Datum: underside z = 0, swivel axis x = 0; screw axis at z = 34.

- Frame of a milling vise: guides the moving jaw and ties the screw's thrust to the fixed jaw.
- Below: swivel base with a degree scale, reaching 122 mm from the axis; pivot 19.95 mm × 8 high; two M10 clamping bolts at radius 71, reaching z = 32, with 22 × 3 washers and 8.4 mm nuts.
- Jaws sit at z = 64. Fixed jaw: x = −108 to −68, a 10 mm cross key at −90.5, M10×70 bolts from below at x = −77, y = ±41. Moving jaw: 97 wide, tongue 38.9 × 6, runs from −46 to 151.
- Nut: shoulders 56 wide, tops at z = 43.4, neck 38.8; runs from −89 to 136.
- Screw: 16.95 mm journal, thrust bearing 17 × 35 × 12 seated at x = 153, 30 mm collar at x = 169. Press-in oiler, 6 mm, above the journal at x = 164.
- Thrust 22 kN; 10 kN down on the rails and up beneath them.
- Also used directly on a table with 16 mm keys, held by clamps or, at the swivel bolts' pads, by M12 studs.
- Flood coolant; 3,000 a year.

Screw thrust and jaw reaction stretch and bend this frame, so it is ductile iron, and its hollow shape calls for a cored sand casting.

Two rails, 39 mm apart, carry the jaws on top. Their machined undersides at z = 43.5 hold the nut down with 0.1 mm play. Nothing stands above the rails, so the grinding wheel can run off both ends. The channel is open at the front, and screw, bearing and nut slide in there.

The boss has a 36 mm recess, so the 35 mm bearing floats and the journal centres it. A 5 mm blend joins the boss to each rail with a wall of about 5.5 mm. The thrust path is thinner beside the jaw bolts, where 3.5 mm of rail is left outside each 11 mm hole, and the boss is 4 mm thick round the recess.

The cross-key slot is 4 mm deep, and the jaw bolts' heads are sunk from below. Side windows let coolant out to a tray with drains in its rim, and a hole in the floor empties the rest. Four short key seats, two along and two across the underside, serve the bare table.

The part in CadQuery (millimetres):

```python
"""Body."""

from math import radians, tan
import cadquery as cq

STOCK = 3  # on the machined faces of the castings
DRAFT = 1.5
INDEX_ANGLE = -74  # of the index on the body, and of the scale's zero on the base
SWIVEL_R = 71
KEYWAY_W, KEYWAY_H = 16, 4  # for keys in a 16 mm table slot
PIVOT_D = 20
FRONT, REAR, BODY_W, BODY_H, FRONT_R, REAR_R = -108, 170, 100, 64, 2, 8
TRAY_OVER, TRAY_W, TRAY_R, TRAY_Z, RIM_H, RIM_W = 20, 145, 15, 11, 15, 8
DISC_R, DRAIN_W = 82, 70
PAD_ROOT, PAD_TIP, PAD_H = 60, 33, 20
PAD_SLOTS = {SWIVEL_R: 12.5, SWIVEL_R + 9: 14}  # width from each radius outward; the narrow root carries the nut and still passes M12
PAD_SEAT_D, PAD_SEAT_Z = 25, 18.5  # takes an M12 washer too
INDEX_R, INDEX_W, INDEX_VEE = 82.3, 13, 0.3  # the mark on the index flat
RAIL_GAP, LIP_Z, LEDGE_Z, GAP_CORNER = 39, 43.5, 54.5, 5.5
CHANNEL_W, SILL_Z, LIP_END, CHAMBER_Z = 60, 13, 115, 50.5
CHAMBER_X, CHAMBER_W, FLOOR_Z = -62, 84, 8
SUMP_DRAIN_X, SUMP_DRAIN_D = 129, 11  # empties the chamber beyond the base
WINDOW_X, WALL_X, WINDOW_Z = 92, 145, 35
SCREW_Z, BOSS_X, BOSS_R = 34, 137, 22
BOSS_BLEND = 5  # joins the boss to the undersides of the rails with a full wall
RECESS_D, THRUST_X, JOURNAL_D = 36, 153, 17  # thrust bearing 51203 floats in the recess and the journal centres it
COLLAR_X, COLLAR_SEAT_D = 169, 32
OILER_X = 164
OILER_D = 6
KEY_X = -90.5
KEY_W = 10
KEY_H = 8
BOLT_X, BOLT_Y, BOLT_SEAT_Z = -77, 41, 10.5
KEY_SEAT_X, KEY_SEAT_Y, KEY_SEAT_L, KEY_SEAT_R = (-113, 175), (-48, 48), 26, 3.5
KEY_THREAD, KEY_DRILL = 14, 17  # depths for the M6 key screws; the two holes on y = 0 come out through the tray, with 7 mm of thread


def rounded(length, width, radius):
    """A rectangle with round corners."""
    return cq.Sketch().rect(length, width).vertices().fillet(radius)


def tapped(d, pitch, thread, drilled):
    """A blind tapped hole from the origin down, with its drill point."""
    core = round(d - pitch + 0.01, 1) / 2
    return (
        cq.Workplane("XZ")
        .polyline([(0, 0), (0, -drilled - core * tan(radians(20))), (core, -drilled), (core, -thread), (d / 2, -thread), (d / 2, 0)])
        .close()
        .revolve(360, (0, 0, 0), (0, 1, 0))
    )


def body_form():
    """The outside of the body as cast."""
    middle, length = (FRONT + REAR) / 2, REAR - FRONT
    pad_plan = (
        cq.Sketch()
        .polygon([
            (-PAD_ROOT / 2, BODY_W / 2 - 3),
            (PAD_ROOT / 2, BODY_W / 2 - 3),
            (PAD_TIP / 2, DISC_R),
            (-PAD_TIP / 2, DISC_R),
            (-PAD_ROOT / 2, BODY_W / 2 - 3),
        ])
        .circle(DISC_R - 0.3, mode="i")
        .vertices(">Y")
        .fillet(2.5)
    )
    pad = (  # under a swivel nut
        cq.Workplane("XY", origin=(0, 0, TRAY_Z - 1))
        .placeSketch(pad_plan)
        .extrude(PAD_H - TRAY_Z + 1, taper=2 * DRAFT)
        .faces(">Z")
        .edges()
        .fillet(1)
    )

    body = (
        cq.Workplane("XY", origin=(middle, 0, -STOCK))
        .placeSketch(rounded(length + 2 * TRAY_OVER, TRAY_W, TRAY_R))
        .extrude(STOCK + RIM_H, taper=DRAFT)
        .faces(">Z")
        .edges()
        .fillet(2.5)
    )
    tray = (  # coolant tray
        cq.Workplane("XY", origin=(middle, 0, RIM_H))
        .placeSketch(rounded(length + 2 * (TRAY_OVER - RIM_W), TRAY_W - 2 * RIM_W, TRAY_R - RIM_W))
        .extrude(TRAY_Z - RIM_H, taper=30)
    )
    drains = (  # drains through the rim
        cq.Workplane("XZ")
        .polyline([(-DRAIN_W / 2, TRAY_Z), (DRAIN_W / 2, TRAY_Z), (DRAIN_W / 2 + 5, RIM_H + 1), (-DRAIN_W / 2 - 5, RIM_H + 1)])
        .close()
        .extrude(TRAY_W, both=True)
    )
    disc = cq.Workplane("XY", origin=(0, 0, -STOCK)).circle(DISC_R + 0.3).extrude(STOCK + TRAY_Z, taper=DRAFT)
    plan = (
        cq.Sketch()
        .rect(length, BODY_W)
        .vertices("<X")
        .fillet(FRONT_R)
        .reset()
        .vertices(">X")
        .fillet(REAR_R)
    )
    block = (
        cq.Workplane("XY", origin=(middle, 0, BODY_H + STOCK))
        .placeSketch(plan)
        .extrude(TRAY_Z - BODY_H - STOCK, taper=-1)
    )
    foot = cq.selectors.BoxSelector(
        (FRONT - 2, -BODY_W / 2 - 2, TRAY_Z - 0.1),
        (REAR + 2, BODY_W / 2 + 2, TRAY_Z + 0.1),
    )
    body = body.cut(tray).cut(drains).union(disc).union(block).edges(foot).fillet(2)
    body = body.union(pad).union(pad.rotate((0, 0, 0), (0, 0, 1), 180))
    index_pad = (  # pad for the index
        cq.Workplane("XY", origin=(INDEX_R - 1, 0, -STOCK))
        .rect(6, INDEX_W)
        .extrude(STOCK + TRAY_Z, taper=DRAFT)
        .rotate((0, 0, 0), (0, 0, 1), INDEX_ANGLE)
    )
    return body.union(index_pad)


def body_hollow():
    """The cored channel, chamber, windows and bearing recess."""
    gap, top, roof = RAIL_GAP / 2 - STOCK, BODY_H + STOCK, LIP_Z - STOCK
    lips = (  # lips that hold the nut down
        cq.Workplane("XZ")
        .polyline([(FRONT, roof), (LIP_END - 3, roof), (LIP_END + 6, CHAMBER_Z), (FRONT, CHAMBER_Z)])
        .close()
        .extrude(CHANNEL_W / 2, both=True)
    )
    lip_edges = cq.selectors.BoxSelector(
        (FRONT, -CHANNEL_W / 2 - 1, CHAMBER_Z - 0.1),
        (REAR, CHANNEL_W / 2 + 1, CHAMBER_Z + 0.1),
    )
    chamber = (
        cq.Workplane("XY")
        .box(WALL_X - CHAMBER_X, CHAMBER_W, CHAMBER_Z - FLOOR_Z, centered=(False, True, False))
        .edges()
        .fillet(3)
        .translate((CHAMBER_X, 0, FLOOR_Z))
        .cut(lips)
        .edges("|X")
        .edges(lip_edges)
        .fillet(3)
    )
    channel = (
        cq.Workplane("XY")
        .box(CHAMBER_X - FRONT + 15, CHANNEL_W, roof - SILL_Z, centered=(False, True, False))
        .edges("|X")
        .edges("<Z")
        .fillet(3)
        .translate((FRONT - 5, 0, SILL_Z))
    )
    window = (
        cq.Workplane("XZ")
        .polyline([(WINDOW_X - 1, SILL_Z), (WALL_X, SILL_Z), (WALL_X, WINDOW_Z), (WINDOW_X, WINDOW_Z)])
        .close()
        .extrude(BODY_W / 2 + 5, both=True)
        .edges("|Y")
        .fillet(2)
    )
    boss = (  # boss of the screw
        cq.Workplane("YZ", origin=(BOSS_X, 0, SCREW_Z))
        .circle(BOSS_R)
        .extrude(REAR)
        .moveTo(0, -SCREW_Z / 2)
        .rect(2 * BOSS_R, SCREW_Z)
        .extrude(REAR)
        .moveTo(0, CHAMBER_Z - SCREW_Z + BOSS_R / 2)
        .rect(CHANNEL_W, BOSS_R)
        .extrude(REAR)
        .edges("|X")
        .filter(lambda e: abs(e.Center().y) < BOSS_R - 1 and e.Center().z > SCREW_Z + 1)
        .fillet(BOSS_BLEND)
    )
    recess = (
        cq.Workplane("YZ", origin=(BOSS_X, 0, SCREW_Z))
        .circle(RECESS_D / 2 - STOCK)
        .extrude(THRUST_X - STOCK - BOSS_X, taper=DRAFT)
    )
    between = (  # between the rails
        cq.Workplane("XY")
        .box(BOSS_X - FRONT + 5, 2 * gap, top - SCREW_Z, centered=(False, True, False))
        .translate((FRONT - 5, 0, SCREW_Z))
    )
    saddle = (
        cq.Workplane("XY")
        .box(REAR - BOSS_X + 5, 2 * gap, top - SCREW_Z, centered=(False, True, False))
        .translate((BOSS_X, 0, SCREW_Z))
        .cut(cq.Workplane("YZ", origin=(BOSS_X - 1, 0, SCREW_Z)).circle(BOSS_R).extrude(REAR))
        .edges("|X")
        .edges("<Z")
        .fillet(2)
    )
    return channel.union(chamber).union(window).cut(boss).union(recess).union(between).union(saddle)


key_hole = tapped(6, 1, KEY_THREAD, KEY_DRILL).rotate((0, 0, 0), (1, 0, 0), 180)

body = (
    body_form()
    .cut(body_hollow())
    .intersect(cq.Workplane("XY").box(4 * REAR, 2 * TRAY_W, BODY_H, centered=(True, True, False)))
)
body = body.cut(  # inner faces of the rails
    cq.Workplane("XY", origin=(BOSS_X - 0.5 - REAR, 0, LIP_Z))
    .placeSketch(rounded(2 * REAR, RAIL_GAP, GAP_CORNER))
    .extrude(BODY_H)
)
body = body.cut(
    cq.Workplane("XY", origin=(REAR, 0, LEDGE_Z))
    .pushPoints([(0, side * (RAIL_GAP / 2 - 2)) for side in (1, -1)])
    .rect(REAR, 4)
    .extrude(BODY_H)
)
body = body.cut(  # undersides of the lips
    cq.Workplane("XY", origin=(LIP_END + 6 - REAR, 0, LIP_Z))
    .rect(2 * REAR, CHANNEL_W)
    .extrude(-STOCK - 1)
)
body = body.cut(cq.Workplane("XY", origin=(KEY_X, 0, BODY_H)).box(KEY_W, TRAY_W, KEY_H))

# seats and slots of the swivel bolts
body = body.cut(
    cq.Workplane("XY", origin=(0, 0, PAD_SEAT_Z))
    .pushPoints([(0, SWIVEL_R), (0, -SWIVEL_R)])
    .circle(PAD_SEAT_D / 2)
    .extrude(STOCK)
)
for root, width in PAD_SLOTS.items():
    body = body.cut(
        cq.Workplane("XY")
        .pushPoints([(0, root + 10), (0, -root - 10)])
        .slot2D(20 + width, width, 90)
        .extrude(PAD_H)
    )

body = body.cut(  # index flat and its mark
    cq.Workplane("XY", origin=(INDEX_R, 0, 0))
    .moveTo(2.5, 0)
    .rect(5, 40)
    .extrude(PAD_H)
    .moveTo(0, 0)
    .polygon(4, 2 * INDEX_VEE)
    .extrude(PAD_H)
    .rotate((0, 0, 0), (0, 0, 1), INDEX_ANGLE)
)
body = body.cut(cq.Workplane("XY").circle(PIVOT_D / 2).extrude(SILL_Z))
body = body.cut(cq.Workplane("XY", origin=(SUMP_DRAIN_X, 0, 0)).circle(SUMP_DRAIN_D / 2).extrude(SILL_Z))

seats_x = [(x, 0) for x in KEY_SEAT_X]
seats_y = [(0, y) for y in KEY_SEAT_Y]
for x, y in seats_x + seats_y:
    body = body.cut(key_hole.translate((x, y, 0)))
body = body.cut(
    cq.Workplane("XY")
    .pushPoints(seats_x)
    .rect(KEY_SEAT_L, KEYWAY_W)
    .extrude(KEYWAY_H)
    .pushPoints(seats_y)
    .rect(KEYWAY_W, KEY_SEAT_L)
    .extrude(KEYWAY_H)
    .edges("|Z")
    .fillet(KEY_SEAT_R)
)

bolts = cq.Workplane("XY").pushPoints([(BOLT_X, BOLT_Y), (BOLT_X, -BOLT_Y)])
body = body.cut(bolts.circle(5.5).extrude(BODY_H + 1))
bolt_seats = cq.Workplane("XY").pushPoints([(BOLT_X, BOLT_Y), (BOLT_X, -BOLT_Y)])
body = body.cut(bolt_seats.circle(8.75).extrude(BOLT_SEAT_Z))

body = body.cut(
    cq.Workplane("YZ", origin=(BOSS_X - 1, 0, SCREW_Z)).circle(RECESS_D / 2).extrude(THRUST_X - BOSS_X + 1)
)
body = body.cut(cq.Workplane("YZ", origin=(BOSS_X - 1, 0, SCREW_Z)).circle(JOURNAL_D / 2).extrude(REAR))
body = body.cut(cq.Workplane("YZ", origin=(COLLAR_X, 0, SCREW_Z)).circle(COLLAR_SEAT_D / 2).extrude(5))
body = body.cut(cq.Workplane("XY", origin=(OILER_X, 0, SCREW_Z)).circle(OILER_D / 2).extrude(BODY_H))

result = body
```
